A robot's turret must turn a full 360° and then be stopped. A dog on the turret pushes this sliding piece along a straight slot until it meets a crash damper.

Heights are from the slot's floor, lengths from its middle:

- T-slot: 57 mm wide up to 20 high, then 42 wide up to the block's top at 48. The lips run to 104 each way. Beyond them are openings 111 long, through which the piece goes in.
- It slides 50 mm freely each way, then 75 more against the damper.
- The damper has a 24 mm nose centred at height 24, and resists with 95 kN.
- The dog is 50 wide, with its underside at 52. It swings on a 290 mm radius, so its angle to the slot changes.
- Other turning parts pass at 91.
- It must not tip out of the slot.
- 60 a year.

Dog and damper push at different heights, about 43 mm apart, so 95 kN also tips the piece with 4.1 kNm. The slot's lips must hold it down until the damper's stroke ends.

The foot is therefore 100 long, 56 wide and 19.7 high. At full stroke nearly 30 mm of it is still under the lips, and it still drops through the 111 mm opening. Above it a web, 41.7 wide, guides the piece in the slot and ends 1 mm below the block's top. The flat ends of foot and web meet the damper.

A round head, 40 across, rises to 83, so it overlaps the dog by 31 and clears the parts above by 8. Being round, it meets the dog at any angle. Its root sees 95 kN x 20.5 mm / 6,280 mm³ = 310 MPa; at 30 mm it would be 735. Hence 42CrMo4, heat treated, milled from one block.

The part in OpenSCAD (millimetres):

```openscad
// Trailing pin. It slides on z = 0, along x.

$fn = 96;

TRAILING_D = 40;
TRAILING_H = 83;
TRAILING_LONG = 100;
TRAILING_PLAY = 0.3;
SLOTTED_T = 70;
SLOTTED_FLOOR = 22;
SLOT_W = 42;
TEE_W = 57;
TEE_H = 20;
TRAILING_R = 6;

// A rounded rectangle, centred on the origin.
module oblong(long, wide, r) {
    offset(r = r)
        square([long - 2 * r, wide - 2 * r], center = true);
}

module trailing_foot() {
    linear_extrude(height = TEE_H - TRAILING_PLAY)
        oblong(TRAILING_LONG, TEE_W - 1, TRAILING_R);
}

module trailing_web() {
    linear_extrude(height = SLOTTED_T - SLOTTED_FLOOR - 1)
        oblong(TRAILING_LONG, SLOT_W - TRAILING_PLAY, TRAILING_R);
}

union() {
    trailing_foot();
    trailing_web();
    cylinder(d = TRAILING_D, h = TRAILING_H);
}
```
